Air or water at 20.7 bar passes from a standing swivel body into a hose reel's turning axle through this stem. From the axle's shoulder, an M27x1.5 nose with a 20 mm bore stands 13 mm out. Behind the shoulder the axle is 29.94 mm in diameter and carries a 25x3 O-ring, centred 4 mm back; a bearing begins 12.4 mm back. The body is 48 mm long with a 30 mm bore and a 16 mm side port at mid-length. Its bore widens to 33 mm for 9 mm each way from the port, and is straight again from 12 to 22.5 mm. Two more 25x3 O-rings seal there. The body must turn freely on the stem and stay on it, and the passage must equal a 12 mm bore or more. Make 1,500 a year.

This part carries seals and stands in water, so it is stainless 303, turned from 34.925 mm hexagon bar. The hexagon remains for 32 mm: it takes the spanner and stops the body at one end. A circlip groove stops it at the other, with 0.2 mm play each side.

The mouth, 30 mm in diameter and 9 mm deep, closes over the axle's O-ring and has a lead-in chamfer. Its floor screws against the shoulder.

The spindle is 29.92 mm. Its two seal grooves are 25 mm in diameter, so the 3 mm cord has 2.5 mm of room, a 16.7% squeeze. They lie 15 mm either side of the port, on the straight bore. Equal seals cancel the thrust on the body.

Between them a 22 mm neck leaves a ring-shaped room 5.5 mm high. A 15 mm cross hole leads from it into a blind 16 mm bore.

The model, in CadQuery:

```python
"""Swivel stem. Its mouth closes over the axle's O-ring, and the mouth's floor is screwed against the axle's shoulder.
z = 0 is the mouth's open end, 9 mm behind that shoulder, and z points away from the axle."""

import math

import cadquery as cq

NOSE_D = 27
PORT_D = 16
STEM_HEX, STEM_NUT, STEM_D, STEM_NECK, CROSS_D = 34.925, 32, 29.92, 22, 15
MOUTH_L, MOUTH_LEAD, STEM_THREAD_TO, STEM_CORE, STEM_CORE_L = 9, 1, 24, 25.4, 27.5
BODY_L = 48
BODY_BORE = 30
SEAL_D = 25
SEAL_GROOVE = 4
SEAL_PITCH = 30
NECK_L = 18
CIRCLIP_D = 28.6
CIRCLIP_GROOVE = 1.6
BODY_PLAY = 0.2
PORT_AT = STEM_NUT + BODY_PLAY + BODY_L / 2
CIRCLIP_AT = STEM_NUT + BODY_L + 2 * BODY_PLAY
STEM_L = CIRCLIP_AT + 4.5
STEM_GROOVES = {  # place, width, diameter
    "inner O-ring groove": (PORT_AT - SEAL_PITCH / 2, SEAL_GROOVE, SEAL_D), "neck under the inlet": (PORT_AT, NECK_L, STEM_NECK),
    "outer O-ring groove": (PORT_AT + SEAL_PITCH / 2, SEAL_GROOVE, SEAL_D), "circlip groove": (CIRCLIP_AT + CIRCLIP_GROOVE / 2, CIRCLIP_GROOVE, CIRCLIP_D)}


def turned(*corners):
    """A solid about z, from the (r, z) corners of its half section."""
    return cq.Workplane("XZ").polyline(corners).close().revolve(360, (0, 0, 0), (0, 1, 0))


def hexagon(flats, height):
    """Hexagon bar on z = 0, its corners chamfered at 30 degrees."""
    r, corner = flats / 2, flats / 10
    side = flats / math.sqrt(3)
    bar = (
        cq.Workplane("XY")
        .polyline([(side, 0), (side / 2, r), (-side / 2, r), (-side, 0), (-side / 2, -r), (side / 2, -r)])
        .close()
        .extrude(height)
    )
    return bar.intersect(turned((0, 0), (r, 0), (r + corner, corner * 0.58), (r + corner, height - corner * 0.58), (r, height), (0, height)))


def drilled(d, depth):
    """What a 140 degree drill takes out, upward from z = 0."""
    return turned((0, 0), (d / 2, 0), (d / 2, depth), (0, depth + d / 2 * 0.364))


r, mouth = STEM_D / 2, BODY_BORE / 2
stem = turned((0, STEM_NUT), (r, STEM_NUT), (r, STEM_L - 0.5), (r - 0.5, STEM_L), (0, STEM_L))
for z, width, d in STEM_GROOVES.values():
    stem = stem.cut(cq.Workplane("XY", origin=(0, 0, z - width / 2)).circle(STEM_HEX / 2).circle(d / 2).extrude(width))
stem = (
    stem.union(hexagon(STEM_HEX, STEM_NUT))
    .cut(turned((0, 0), (mouth + MOUTH_LEAD, 0), (mouth, MOUTH_LEAD), (mouth, MOUTH_L), (NOSE_D / 2, MOUTH_L), (NOSE_D / 2, STEM_THREAD_TO), (0, STEM_THREAD_TO)))
    .cut(drilled(STEM_CORE, STEM_CORE_L))
    .cut(drilled(PORT_D, PORT_AT + PORT_D / 2))
    .cut(cq.Workplane("YZ", origin=(0, 0, PORT_AT)).circle(CROSS_D / 2).extrude(STEM_D, both=True))
)

result = stem
```
